This part aligns a robot shoulder's servo motor with its strain wave reducer and seats both in the pedestal. Datum: the pedestal's ledge, z up on the joint axis. The ledge has a 112 mm bore and lies in a 148 mm well.

- Motor, below: face at z −4, 70 mm pilot 3 mm high, four M5 screws on a 90 mm circle.
- Reducer, above: face at z +14, 142 mm outside. Twelve M5 screws on a 132 mm circle run on into the ledge. A 4 mm dowel sits on that circle at −15°, and two 4.5 mm holes at 75° and 255° are free for joining the unit on the bench.
- The reducer's O-ring groove spans 117.4 to 121.6 mm; inside it the face flexes and must stay free.
- A 30 mm sleeve turns in the middle and needs a 30 × 42 × 7 grease seal.

Peak torque from reducer to pedestal is 280 N m. We build 600 a year.

The spigot, both pilots and the seal's seat are round and share one axis, so the part is turned from 6061-T6 bar in two chuckings, then drilled and reamed on the mill.

A 111.84 mm spigot drops into the ledge with 0.16 mm of play, and the 147 mm flange clears the well. On top, a rim 3 mm high with a 142 mm bore centres the reducer on its rigid outer ring. A recess 115 mm across and 1.5 mm deep frees the flexing face and leaves a land for the O-ring.

The motor's pilot enters a 70 mm bore 4 mm deep. Above it come a 34 mm bore that clears the sleeve and a 42 mm seat for the seal.

The twelve screws pass through the 14 mm flange, which is only clamped. At 280 N m each has to hold 280 / 0.066 / 12 = 354 N by friction. Two M4 threads take the bench screws, so motor and reducer go in as one unit.

The model, in CadQuery:

```python
"""Drive seat. Here z = 0 is the motor's face, 4 mm below the pedestal's ledge."""

import cadquery as cq

PITCH = {5: 0.8}  # ISO 261 coarse
CLEAR = {5: 5.5}  # ISO 273 medium
LEAD_IN = 0.5

# AC servo motor with a square flange
MOTOR_PILOT = 70
MOTOR_CIRCLE = 90
MOTOR_SCREW = 5
MOTOR_SEAT_H = 4
MOTOR_BACK = 18

# Hat-type strain wave unit with crossed roller bearing, and the adapter that drives it
GEAR_D = 142
RING_CIRCLE = 132
GEAR_SCREW = 5
GEAR_SLEEVE_D = 30
GEAR_SEAL_D = 42
GEAR_DOWEL = 4
RING_SCREWS = 12
SEAL_H = 7
SLEEVE_ROOM = 4
GEAR_RIM_H, RELIEF = 3, 1.5  # a rim centres the reducer on its rigid outer ring, and a recess leaves its diaphragm free
RING_DOWEL = -180 / RING_SCREWS
GEAR_SEAL_BORE = RING_CIRCLE - 2 * GEAR_SCREW - 4  # bore of the O-ring in the reducer's mounting face
RELIEF_D = GEAR_SEAL_BORE - 3

SEAT_H = 14
SEAT_D = 147
SEAT_SPIGOT = 112
SEAT_PLAY = 0.16
SEAT_TAP = 4
SEAT_THREAD = 10


def stepped(steps, inside=False):
    """(radius, z) along steps of (diameter, length) from z = 0, every outward corner with a lead-in."""
    way, points, z = -1 if inside else 1, [], 0
    for k, (d, length) in enumerate(steps):
        r, proud = d / 2, [not 0 <= n < len(steps) or way * (d - steps[n][0]) > 2 * LEAD_IN for n in (k - 1, k + 1)]
        points += [(r - way * LEAD_IN, z), (r, z + LEAD_IN)] if proud[0] else [(r, z)]
        z += length
        points += [(r, z - LEAD_IN), (r - way * LEAD_IN, z)] if proud[1] else [(r, z)]
    return points


outside = [(SEAT_SPIGOT - SEAT_PLAY, MOTOR_BACK - SEAT_H), (SEAT_D, SEAT_H + GEAR_RIM_H)]
inside = [
    (MOTOR_PILOT, MOTOR_SEAT_H),
    (GEAR_SLEEVE_D + SLEEVE_ROOM, MOTOR_BACK - MOTOR_SEAT_H - SEAL_H - RELIEF),
    (GEAR_SEAL_D, SEAL_H),
    (RELIEF_D, RELIEF),
    (GEAR_D, GEAR_RIM_H),
]

seat = (
    cq.Workplane("XZ")
    .polyline(stepped(outside) + stepped(inside, True)[::-1])
    .close()
    .revolve(360, (0, 0), (0, 1))
)

# Reducer's screws
seat = (
    seat.copyWorkplane(cq.Workplane("XY"))
    .polarArray(RING_CIRCLE / 2, 0, 360, RING_SCREWS)
    .circle(CLEAR[GEAR_SCREW] / 2)
    .cutBlind(MOTOR_BACK)
)

# Motor's threads. A blind thread is drilled three pitches deeper
seat = (
    seat.polarArray(MOTOR_CIRCLE / 2, 45, 360, 4)
    .circle(MOTOR_SCREW / 2)
    .cutBlind(SEAT_THREAD)
    .polarArray(MOTOR_CIRCLE / 2, 45, 360, 4)
    .circle((MOTOR_SCREW - PITCH[MOTOR_SCREW]) / 2)
    .cutBlind(SEAT_THREAD + 3 * PITCH[MOTOR_SCREW])
)

# Reamed dowel hole
seat = (
    seat.polarArray(RING_CIRCLE / 2, RING_DOWEL, 360, 1)
    .circle(GEAR_DOWEL / 2)
    .cutBlind(MOTOR_BACK)
)

# join seat and reducer on the bench
seat = (
    seat.polarArray(RING_CIRCLE / 2, RING_DOWEL + 90, 360, 2)
    .circle(SEAT_TAP / 2)
    .cutBlind(MOTOR_BACK)
)

result = seat
```
